- Switches one pole of a two-pole breaker. It turns on a 2 mm steel pin, the datum, from 34° below straight forward (off) to 44° above (on).
- Case cheeks stand 11 mm apart and reach 7.3 mm from the axis; the opening between them is 12.6 mm high. Round stops, 2.4 mm thick, lie 7.7 mm from the axis, 39° above and 77° below straight back.
- A 1.4 mm wire link enters from the left and ends 2.8 mm from the middle. It sits 4.3 mm from the axis, at off 37° above straight forward.
- A return spring, 5.6 mm outside, lies round the axis from 1.8 mm right of the middle outwards. Its leg pushes 3.3 mm from the axis, at off 65° below straight back.
- A bar with a 4.1 mm channel, closed 15.45 mm from the axis, joins both handles, which stand 18 mm apart. Its 0.5 mm catch sits underneath at 9.2 to 10.3 mm, right of the middle in one pole and left in the other.
- A seal wire through 1.3 mm holes in the cheeks, 5.7 mm straight in front of the axis, locks it off.
- Finger: 30 N on the pair. 4,000 operations; 1,000,000 a year.

Two poles use the same handle, so the groove for the bar's catch runs across the whole arm and works on either side. It is 0.6 mm deep.

PA6 is tough and runs well on a steel pin. Each handle takes 15 N at about 13.4 mm, or 200 N mm. At the 4.3 mm crank that makes 47 N with the link square to it, some 15 MPa on the wire's 1.4 x 2.3 mm bearing.

The drum is 10.6 mm wide, with 0.2 mm of play at each cheek. A recess 8.4 mm wide and 7.3 deep takes the spring from the right, and a lobe in it takes the leg. The link's hole comes from the left and stops 0.6 mm short of that recess. A lug behind the drum meets the stops after 78°.

The arm is 4 mm thick and 16 wide at its tip, cored from both ends to walls of about 1.1 mm, which thin to 0.6 mm at the corner of the catch's groove. A notch in the drum lets the seal wire pass only at off. Moulding parts in the middle plane.

The model, in CadQuery:

```python
"""Handle. Drawn with its arm along -y."""

from math import cos, radians, sin, tan
import cadquery as cq

DRAFT = 0.6
HANDLE_OFF = 34
DRUM_D = 12.4
DRUM_HALF = 5.3
ARM_T = 4
TIP_FROM = 8.8
TIP_TO = 15.4
TIP_HALF = 8
SEAL_R, SEAL_D = 5.7, 1.3
PIN_D = 2
HUB_D = 4.4
CRANK_R = 4.3
CRANK_OFF = 143
LINK_D = 1.4
LUG_R = 6.8
LUG_D = 2.6
LUG_OFF = 20


def polar(centre, r, angle):
    return centre[0] + r * cos(radians(angle)), centre[1] + r * sin(radians(angle))


O = (0, 0)
SPRING_LOBE = (3.9, 1.4, 300)  # radius, diameter and angle of the lobe inside the handle
POCKET_END = -2


def widened(size, depth):
    """The size that the draft brings back to the given one over the depth."""
    return size + 2 * depth * tan(radians(DRAFT))


def box(u0, u1, v0, v1, start, end):
    """Extrudes a rectangle from start to end along x, narrowing by the draft as it goes."""
    depth = abs(end - start)
    return (
        cq.Workplane("YZ", origin=(start, 0, 0))
        .center((u0 + u1) / 2, (v0 + v1) / 2)
        .rect(widened(u1 - u0, depth), widened(v1 - v0, depth))
        .extrude(end - start, taper=DRAFT)
    )


def disc(d, centre, start, end, taper=DRAFT):
    """Extrudes a circle from start to end along x, narrowing by the draft as it goes."""
    return (
        cq.Workplane("YZ", origin=(start, 0, 0))
        .center(*centre)
        .circle(d / 2)
        .extrude(end - start, taper=taper)
    )


def oblong(u0, u1, w, start, end):
    """Extrudes a slot from start to end along x, narrowing by the draft as it goes."""
    return (
        cq.Workplane("YZ", origin=(start, 0, 0))
        .center((u0 + u1) / 2, 0)
        .slot2D(abs(u1 - u0) + w, w)
        .extrude(end - start, taper=DRAFT)
    )


def at(r, angle):
    return polar(O, r, angle - HANDLE_OFF)


half = ARM_T / 2
tip_t = ARM_T - 2 * DRUM_HALF * tan(radians(DRAFT))  # arm thickness at the ends of the drum

handle = cq.Workplane("YZ")
for side in (1, -1):
    body = (
        disc(DRUM_D, O, 0, side * DRUM_HALF)
        .union(disc(LUG_D, at(LUG_R, LUG_OFF), 0, side * DRUM_HALF))
        .union(oblong(0, half - TIP_TO, ARM_T, 0, side * DRUM_HALF))
        .cut(disc(widened(SEAL_D + 0.2, DRUM_HALF), at(SEAL_R + 0.1, 180), side * DRUM_HALF, 0))
        .union(oblong(-half - TIP_FROM, half - TIP_TO, tip_t, side * DRUM_HALF, side * TIP_HALF))
        .cut(box(-10.4, -8.6, -half - 1, -half + 0.6, side * TIP_HALF, 0))
        .cut(oblong(-11.2, -13.4, 1.8, side * TIP_HALF, side * 0.6))
    )
    handle = body if side == 1 else handle.union(body)

# drum pocket, around the hub and the spring lobe
depth = DRUM_HALF - POCKET_END
pocket = (
    disc(8.4, O, DRUM_HALF, POCKET_END)
    .cut(disc(widened(HUB_D - 0.2, depth), O, POCKET_END, DRUM_HALF))
    .cut(disc(widened(SPRING_LOBE[1], depth), at(SPRING_LOBE[0], SPRING_LOBE[2]), POCKET_END, DRUM_HALF))
)
handle = (
    handle.cut(pocket)
    .cut(disc(PIN_D + 0.2, O, -DRUM_HALF, DRUM_HALF, taper=0))
    .cut(disc(LINK_D + 0.15, at(CRANK_R, CRANK_OFF), -DRUM_HALF, -2.6, taper=0))
)

result = handle
```
